A push rod of 14.8 leaves the front of an aluminium slide body through a rubber wiper. We need the piece that keeps the wiper in place and shields its lip from chips.

Take the body's front face as datum. The piece sits in a 21 H7 seat, 4 deep, and must not stand proud, since a moving plate comes to 3.5 from the face. Behind the seat lies the wiper, 20 across, with the front of its rim at 4. Its neck, up to 16.9 across, and its lip reach forward to 3. The rod can wander 0.1 off centre and must never touch this piece. Its front end has two spanner flats, 13 across, which reach back to 1.5 when the rod is fully retracted and to 2.5 if it runs on to its bumper.

The rod drags the wiper forward on every stroke, a million times. The body may run 40 °C above room temperature, and the piece must stay tight. Quantity: 1,500 a year.

It must hold without screws in a seat that grows when warm, so I make a pressed ring, turned from free-cutting steel and blackened.

The outside is 21.05 js7, which is 0.02 to 0.06 tight in the H7 seat. Aluminium outgrows steel by about 12 × 10⁻⁶ × 21 × 40 = 0.01 mm at 40 °C of warming, so even the loosest pair still grips. The ring is 4 long and ends flush when it meets the seat's floor.

The front bore is 15.4, which leaves 0.3 round the rod: more than its wander, yet narrow enough to stop larger chips. Over the rod's flats the gap is 1.2. Fully retracted, they end 0.2 short of the bore's rear chamfer, so the round rod behind them still narrows the gap to 0.3. At the bumper they reach past the bore, and chips up to 1.2 thick can then get to the lip. That misses the need, so the rod's flats must end 1 further forward: at the bumper they then reach back to 1.5 only, and the round rod still narrows the gap to 0.3. Behind the front bore the ring opens to 17.5 for a depth of 2, so the wiper's neck and lip can flex freely. The remaining rear face closes the wiper's groove. Press seat and both bores are turned in one chucking, so that the gap round the rod is even.

CAD program (build123d, mm):

```python
"""Wiper retainer. Pressed in flush, it closes the wiper's groove and keeps chips from the lip."""

from build123d import *

EDGE_BREAK = 0.3
FRONT_RING_D, FRONT_RING_L = 21, 4  # the wiper's retainer
FRONT_RING_PRESS, FRONT_RING_BORE, LIP_ROOM_D, LIP_ROOM_L = 0.05, 15.4, 17.5, 2
UP = (Align.CENTER, Align.CENTER, Align.MIN)


def rim(part, d, z):
    """The circular edges of that diameter at that height."""
    return [e for e in part.edges().filter_by(GeomType.CIRCLE) if abs(2 * e.radius - d) < 1e-4 and abs(e.arc_center.Z - z) < 1e-4 and abs(e.normal().Z) > 0.99]


outer = FRONT_RING_D + FRONT_RING_PRESS
with BuildPart() as ring:
    Cylinder(outer / 2, FRONT_RING_L, align=UP)
    chamfer(rim(ring, outer, FRONT_RING_L), EDGE_BREAK / 2)
    with Locations((0, 0, FRONT_RING_L)):
        CounterBoreHole(FRONT_RING_BORE / 2, LIP_ROOM_D / 2, LIP_ROOM_L)
    chamfer(rim(ring, LIP_ROOM_D, FRONT_RING_L) + rim(ring, FRONT_RING_BORE, FRONT_RING_L - LIP_ROOM_L), EDGE_BREAK)

result = ring.part
```
